Please design the toothed drum that carries a robot's track belt and turns round a fixed hollow axle. Stations count outward from its inner end.

The belt is T10, 40 teeth round, and covers everything out to 132.5 mm. Each run pulls 460 N; peak drive torque is 57 N m. A bearing of 75 × 95 × 10 mm, with C4 clearance, sits from 10 to 20 mm and must stay tight at 50 °C. The axle is up to 77.5 mm thick.

At the inner end a steel gear is fitted: spigot 100 mm across and 2 mm long, six M4 screws and two 4 mm dowels on a 45 mm radius. A fixed cover of 56.5 mm inner and 58.9 mm outer radius surrounds the first 6.7 mm, and a felt strip 3 wide and 4 thick must seal there, squeezed to 3.3 mm. At 133 mm an end cap with a 100 mm spigot, 2 mm long, is held by six M4 screws on a 54 mm radius. Mass counts. Twenty a year.

Bought aluminium pulley bar already has the 40 teeth, so the rest is turning and drilling. The drum is 133 mm long and toothed over 125.5 mm.

The first 7.5 mm are turned down to a neck of 56 mm radius, which runs inside the fixed cover. A groove in it, 53.2 mm in radius, leaves the felt 3.3 mm.

Behind the gear's recess stands an 8 mm flange, bored to 82 mm to clear the axle. It has the gear's threads and dowel holes, and the bearing rests against its other side. The seat is 0.04 mm under the bearing's 95 mm. From 20 to 50 °C aluminium outgrows steel there by 11e-6 × 95 × 30 = 0.03 mm, so it still grips a bearing of full size. But a bearing may be up to 0.015 mm smaller, and with the press fit alone would then be 0.006 mm loose at 50 °C. So the outer ring is pressed in with retaining compound, spread on ring and seat and kept off the bearing's seals. At 50 °C the bond has to stretch the ring by those 0.006 mm at most. With a wall of about 3 mm that takes 210000 × 0.006 / 95 × 3 / 47.5 = 0.8 MPa, and the compound holds several times as much, even on aluminium.

Between bearing and cap the bore opens to 58 mm radius, which leaves 2 mm under the tooth spaces and saves mass. A 9 mm rim at the outer end centres the cap and takes its screws.

The model, in build123d:

```python
"""Drum."""

from functools import cache
from math import cos, radians, sin, tan
from build123d import *

LEAD_IN = 0.5
PIN_GRIP = 0.02
DRUM_GRIP = 0.04      # the bearing's outer ring is pressed in with retaining compound, which holds a small one at 50 C
DOWEL_D = 4
PULLEY_TEETH = 40
PULLEY_R = 62.7
SPACE_W, SPACE_DEPTH, SPACE_FLANK = 3.6, 2.7, 25      # a pulley's tooth space at its floor (T10, ISO 17396)
INNER_BEARING, INNER_BEARING_Y = (75, 95, 10), 63.5      # 6815
DRUM_Y, DRUM_TEETH_Y, DRUM_END_Y, DRUM_BORE, DRUM_SCREW_R = 53.5, 61, 186.5, 100, 54
DRUM_NECK_R, DRUM_NECK_BORE, DRUM_HOLLOW_R, DRUM_HOLLOW_Y, DRUM_RIM = 56, 82, 58, 75, 9
FELT_Y = 56.5
FELT_W = 3
FELT_R = 53.2
GEAR_SCREW_R = 45
GEAR_PILOT_D = 100
GEAR_PILOT_L = 2
UP, DOWN = Vector(0, 0, 1), Vector(0, 0, -1)
HANGING = (Align.CENTER, Align.CENTER, Align.MAX)


def polar(r, angle, centre=(0, 0)):
    return (centre[0] + r * cos(radians(angle)), centre[1] + r * sin(radians(angle)))


def pattern(r, count, start=0, centre=(0, 0)):
    return [polar(r, start + 360 * k / count, centre) for k in range(count)]


def on(z, points):
    return [(x, y, z) for x, y in points]


def mouths(points, way):
    return [Location(Plane(origin=p, z_dir=way)) for p in points]


def drilled(points, d, depth, way=UP):
    """Holes that open toward way."""
    with Locations(*mouths(points, way)):
        Cylinder(d / 2, depth, align=HANGING, mode=Mode.SUBTRACT)


def broken(profile):
    """A profile of (r, z) or (r, z, chamfer), with its chamfers drawn out."""
    points = []
    for before, corner, after in zip(profile[-1:] + profile[:-1], profile, profile[1:] + profile[:1]):
        here = Vector(corner[:2])
        ends = [here + (Vector(other[:2]) - here).normalized() * corner[2] for other in (before, after)] if len(corner) > 2 else [here]
        points += [(round(p.X, 4), round(p.Y, 4)) for p in ends]
    return points


def section(profile):
    """The half section of a round piece, for a revolve about Z."""
    with BuildSketch(Plane.XZ) as half:
        Polygon(*broken(profile), align=None)
    return half.sketch


def outline(corners):
    """A polygon of (x, y, corner radius)."""
    with BuildSketch() as shape:
        Polygon(*[c[:2] for c in corners], align=None)
        for x, y, radius in corners:
            if radius:
                fillet(shape.vertices().sort_by_distance((x, y, 0))[0], radius)
    return Sketch([f if f.normal_at().Z > 0 else -f for f in shape.faces()])


def tooth_space(height):
    """The corners of a pulley's tooth space on +X, with its flanks drawn so high."""
    floor, mouth = PULLEY_R - SPACE_DEPTH, SPACE_W / 2 + height * tan(radians(SPACE_FLANK))
    return [(floor + height, -mouth), (floor, -SPACE_W / 2), (floor, SPACE_W / 2), (floor + height, mouth)]


def tooth_spaces(length):
    with BuildSketch() as spaces:
        with PolarLocations(0, PULLEY_TEETH):
            add(outline(on(0, tooth_space(SPACE_DEPTH + 1))))
    extrude(spaces.sketch, length, mode=Mode.SUBTRACT)


def stations(origin, profile):
    """A profile drawn in stations from the robot's middle, where the drum's inner end lies at 53.5, moved to the piece's own origin at that end."""
    return [(r, y - origin, *rest) for r, y, *rest in profile]


DRUM_SEAT_R = (INNER_BEARING[1] - DRUM_GRIP) / 2
DRUM = stations(DRUM_Y, [
    (DRUM_NECK_BORE / 2, DRUM_Y + GEAR_PILOT_L), (GEAR_PILOT_D / 2, DRUM_Y + GEAR_PILOT_L), (GEAR_PILOT_D / 2, DRUM_Y, LEAD_IN), (DRUM_NECK_R, DRUM_Y, LEAD_IN),
    (DRUM_NECK_R, FELT_Y), (FELT_R, FELT_Y), (FELT_R, FELT_Y + FELT_W), (DRUM_NECK_R, FELT_Y + FELT_W), (DRUM_NECK_R, DRUM_TEETH_Y),
    (PULLEY_R, DRUM_TEETH_Y, 1), (PULLEY_R, DRUM_END_Y, 1), (DRUM_BORE / 2, DRUM_END_Y, LEAD_IN), (DRUM_BORE / 2, DRUM_END_Y - DRUM_RIM),
    (DRUM_HOLLOW_R, DRUM_END_Y - DRUM_RIM), (DRUM_HOLLOW_R, DRUM_HOLLOW_Y), (DRUM_BORE / 2, DRUM_HOLLOW_Y), (DRUM_SEAT_R, DRUM_HOLLOW_Y, 1),
    (DRUM_SEAT_R, INNER_BEARING_Y), (DRUM_NECK_BORE / 2, INNER_BEARING_Y)])
GEAR_SCREWS, GEAR_DOWELS = pattern(GEAR_SCREW_R, 6), pattern(GEAR_SCREW_R, 2, 30)


@cache
def make_drum():
    """Main pulley, from toothed bar; its teeth run from its neck to its outer end."""
    length, flange = DRUM_END_Y - DRUM_Y, INNER_BEARING_Y - DRUM_Y - GEAR_PILOT_L
    with BuildPart() as part:
        revolve(section(DRUM), Axis.Z)
        tooth_spaces(length)
        drilled(on(length, pattern(DRUM_SCREW_R, 6, 4.5)), 4, DRUM_RIM)
        drilled(on(GEAR_PILOT_L, GEAR_SCREWS), 4, flange, DOWN)
        drilled(on(GEAR_PILOT_L, GEAR_DOWELS), DOWEL_D - PIN_GRIP, flange, DOWN)
    return part.part


result = make_drum()
```
